Seal the joint between a motor's flat aluminium end plate and its plastic rear cover; IP65, about 90 °C, some oil mist. All sizes are from the shaft axis.

The cover's rim is 2.3 mm wide and 78.4 mm across the flats. It steps inwards at its screws, where its inner edge comes to 33.4 mm from the axis. Stops on the cover hold the joint 0.8 mm open. These stops, 6 mm across, stand at (-19.5, -35), repeated every 90°, and must touch bare metal. The end plate's own screw heads, 5.5 mm across, stand at (20.5, -35), every 90°. Inside, a hole for a wire reaches out to 32 mm radius and must stay open. We need 20,000 a year.

A flat joint with a fixed gap needs only a sheet gasket. Nitrile stands the oil and 90 °C, though with little to spare. It is cut on a steel-rule die, so an odd outline costs nothing extra.

The sheet is 1 mm thick, and the 0.8 mm gap squeezes it by a fifth. The outline follows the cover, 0.1 mm inside it. It is cut away round the stops and the end plate's screw heads, so nothing soft lies under a screw.

The bore is a plain 65 mm circle. Its 32.5 mm radius lies between the wire hole at 32 mm and the rim's nearest point at 33.4 mm, so the rim's whole inner edge has rubber under it. At the cut-outs the ring is still about 3 mm wide, enough to handle in one piece.

The model, in CadQuery:

```python
"""Cover gasket."""

import math
import cadquery as cq

FLANGE = 80
FACE_Z = 96
SHIELD_Z = 18.5
FLAT, WAIST_R, BODY_FILLET, BODY_DRAFT = 50, 39.9, 1.5, 0.6  # the body's flats, and its radius in the corner reliefs
STOCK = 0.5  # on the machined faces of castings
COVER_SCREW = (-19.5, -35)
SCREW_NOTCH = (17, -31.7)
GASKET_T = 1
GASKET_BORE = 65
INSET = 0.1


def slope(degrees):
    return math.tan(math.radians(degrees))


def span(a0, a1, b0, b1):
    return cq.Workplane("XY").moveTo((a0 + a1) / 2, (b0 + b1) / 2).rect(a1 - a0, b1 - b0).extrude(GASKET_T)


def body_half(z):
    """Half the motor's width across its flats at height z."""
    return FLANGE / 2 - (FACE_Z + STOCK - z) * slope(BODY_DRAFT)


def turned(shape, quarter):
    return shape.rotate((0, 0, 0), (0, 0, 1), 90 * quarter)


less = FLANGE / 2 - body_half(SHIELD_Z) + INSET
notch_x, notch_y = SCREW_NOTCH[0] - INSET, SCREW_NOTCH[1] + INSET

flat = span(less - FLAT / 2, notch_x, less - FLANGE / 2, 0)
shield_notch = span(notch_x, FLANGE / 2, -FLANGE, notch_y)
cover_notch = span(-FLANGE / 2, COVER_SCREW[0] + 3.2, -FLANGE, COVER_SCREW[1] + 3.2)

# The motor's section: four flats with relieved corners, notched for the shield screws
gasket = cq.Workplane("XY").circle(WAIST_R - less).extrude(GASKET_T)
for i in range(4):
    gasket = gasket.union(turned(flat, i))
for i in range(4):
    gasket = gasket.cut(turned(shield_notch, i))
gasket = gasket.edges("|Z").fillet(BODY_FILLET)

for i in range(4):
    gasket = gasket.cut(turned(cover_notch, i))

result = gasket.faces(">Z").workplane(origin=(0, 0, 0)).hole(GASKET_BORE)
```
